This panel closes one end of a folded steel tank and carries its pump. Heights count from the tank's underside, sideways positions from its centre line, positive to the rear. The tank is 519 mm wide inside, with a 1 mm floor and walls 269 mm high that run 15 mm past the panel's wet face. A closed lid rests on the end at 269 mm. The pump housing's plinth, 59.6 x 33.6 mm with 3 mm corners, passes through the panel, centred 168 mm to the rear and 208 mm up. Four M4 screws on a 110 x 40 mm pattern, centred at 168 and 200 mm, clamp it over foam gaskets. The unit weighs about 2 kg. Cleaner stands up to 166 mm. Volume is 4,000 a year.

Everything the pump needs has to pass above the liquid, and the rest of the panel must weld tight. It is laser cut from 1 mm DC01, folded, welded in and powder coated.

The bottom and both sides turn outward in flanges that reach 15 mm from the wet face and lap the tank's floor and walls. They stop short of the lower corners, with bend reliefs, and those corners are closed by TIG. The top folds outward too, 15 mm wide with an 8 mm lip turned down, so the lid gets a flat seat and the raw edge points down. The side flanges end 2 mm below that lip.

The window is 60 x 34 mm, which leaves 0.2 mm round the plinth. The 4.5 mm screw holes begin 12 mm above the liquid and the window 25 mm above, so the gaskets have to keep out splashes there, not standing liquid.

The part in CadQuery (millimetres):

```python
"""Right end."""

import cadquery as cq

BASIN_W = 521
BASIN_H = 269
BASIN_T = 1
FLOOR_Z = 700
RIM_Z = FLOOR_Z + BASIN_H
END_RIM, END_LIP = 15, 8
END_EAR, END_FLANGE_H = 5, 253  # the ends' weld flanges stop short of the corners and of the lip
WALL_Y = BASIN_W / 2 - BASIN_T
CORNER_GAP = 0.6  # the bend reliefs run this far past each end of a weld flange
M4_HOLE = 4.5
UNIT_Y, UNIT_Z = 168, RIM_Z - 136
WINDOW_W = 60
WINDOW_H = 34
WINDOW_R = 3
WINDOW_Y = 75
BOX_Y = 67
BOX_BOLTS = (110, 40, 2, 2)


def end_notches():
    """Where the weld flanges leave an end panel, with their bend reliefs."""
    bottom = (
        cq.Workplane("YZ")
        .center(0, BASIN_T)
        .rect(2 * (WALL_Y - END_EAR + CORNER_GAP), 5 * BASIN_T)
        .extrude(BASIN_T)
    )
    sides = (
        cq.Workplane("YZ")
        .center(0, BASIN_T + END_EAR + END_FLANGE_H / 2)
        .pushPoints([(-WALL_Y, 0), (WALL_Y, 0)])
        .rect(5 * BASIN_T, END_FLANGE_H + 2 * CORNER_GAP)
        .extrude(BASIN_T)
    )
    return bottom.union(sides)


def make_left_end():
    """Origin: on the wetted face, level with the basin's underside; rim and weld flanges point to +x."""
    t, y = BASIN_T, WALL_Y
    panel = (
        cq.Workplane("XZ")
        .moveTo(0, t)
        .lineTo(0, BASIN_H - 2 * t)
        .tangentArcPoint((2 * t, BASIN_H), relative=False)
        .lineTo(END_RIM - 2 * t, BASIN_H)
        .tangentArcPoint((END_RIM, BASIN_H - 2 * t), relative=False)
        .lineTo(END_RIM, BASIN_H - END_LIP)
        .lineTo(END_RIM - t, BASIN_H - END_LIP)
        .lineTo(END_RIM - t, BASIN_H - 2 * t)
        .tangentArcPoint((END_RIM - 2 * t, BASIN_H - t), relative=False)
        .lineTo(2 * t, BASIN_H - t)
        .tangentArcPoint((t, BASIN_H - 2 * t), relative=False)
        .lineTo(t, t)
        .close()
        .extrude(WALL_Y, both=True)
        .edges("|X").edges("<Z").fillet(t)
        .cut(end_notches())
    )
    bottom_flange = (
        cq.Workplane("XZ")
        .moveTo(0, 5 * t)
        .lineTo(0, 3 * t)
        .tangentArcPoint((2 * t, t), relative=False)
        .lineTo(END_RIM, t)
        .lineTo(END_RIM, 2 * t)
        .lineTo(2 * t, 2 * t)
        .tangentArcPoint((t, 3 * t), relative=False)
        .lineTo(t, 5 * t)
        .close()
        .extrude(WALL_Y - END_EAR, both=True)
    )
    side_flanges = (
        cq.Workplane("XY", origin=(0, 0, t + END_EAR))
        .moveTo(END_RIM, -y)
        .lineTo(2 * t, -y)
        .tangentArcPoint((0, 2 * t - y), relative=False)
        .lineTo(0, y - 2 * t)
        .tangentArcPoint((2 * t, y), relative=False)
        .lineTo(END_RIM, y)
        .lineTo(END_RIM, y - t)
        .lineTo(2 * t, y - t)
        .tangentArcPoint((t, y - 2 * t), relative=False)
        .lineTo(t, 2 * t - y)
        .tangentArcPoint((2 * t, t - y), relative=False)
        .lineTo(END_RIM, t - y)
        .close()
        .extrude(END_FLANGE_H)
    )
    return panel.union(bottom_flange).union(side_flanges)


window = (
    cq.Workplane("YZ")
    .center(UNIT_Y, UNIT_Z - FLOOR_Z + WINDOW_Y)
    .rect(WINDOW_W, WINDOW_H)
    .extrude(BASIN_T)
    .edges("|X").fillet(WINDOW_R)
)
bolt_holes = (
    cq.Workplane("YZ")
    .center(UNIT_Y, UNIT_Z - FLOOR_Z + BOX_Y)
    .rarray(*BOX_BOLTS)
    .circle(M4_HOLE / 2)
    .extrude(BASIN_T)
)

result = make_left_end().cut(window).cut(bolt_holes)
```
